A hand lever tilts a heavy box and also carries the locking pin that holds it. This part joins the lever's three round pieces, and all three joints are permanent.

Distances run from the pivot axis, along one straight line:

- Hub: 40 mm outside diameter, on the axis.
- Sleeve of the locking pin: a stub 15.7 mm wide and 8 mm long, at 95 mm.
- Handle: a stub 11.7 mm wide and 8 mm long, at 145 mm. The grip stands out 95 mm, square to the lever.

When locked, 965 N act at the pin, across the lever and about 21 mm inward of this part's middle. A hand adds 200 N at the grip when the pin is out. Gloved hands pass along the edges. Workshop with spatter; 400 a year.

The lock gives the larger load. At the hub's edge, 75 mm from the pin, 965 N make 72 N m. A flat 8 mm plate, 33 mm wide there, has 1,470 mm³ across its width, so 49 MPa. The 21 mm offset twists it with 20 N m, about 34 MPa more in shear. S235 carries both, and welds easily.

The 8 mm thickness matches the stubs, so they end flush and can be welded from the back. The plate tapers from 34 mm at the axis to 28 mm at the handle, where the end is rounded to 14 mm and leaves 8 mm of metal round the hole. Beside the 16 mm sleeve hole 7 mm remain on each side.

The hub end is cut to a 20 mm radius and seats against the hub. The 16 and 12 mm holes give the stubs 0.3 mm of play. One laser cut makes the whole outline, and tumbling takes the sharp edges off for the gloves.

The model, in OpenSCAD:

```openscad
// Lever arm.

$fn = 96;

INDEX_R = 95;
HUB_D = 40;
ARM_T = 8;
ARM_W = 34;
ARM_END_R = 14;
HANDLE_R = 145;
HANDLE_HOLE = 12;
SLEEVE_HOLE = 16;

module arm_profile() {
    difference() {
        union() {
            polygon([
                [0, -ARM_W / 2],
                [HANDLE_R, -ARM_END_R],
                [HANDLE_R, ARM_END_R],
                [0, ARM_W / 2]
            ]);
            translate([HANDLE_R, 0])
                circle(r = ARM_END_R);
        }
        circle(d = HUB_D);
        for (hole = [[INDEX_R, SLEEVE_HOLE], [HANDLE_R, HANDLE_HOLE]])
            translate([hole[0], 0])
                circle(d = hole[1]);
    }
}

linear_extrude(height = ARM_T)
    arm_profile();
```
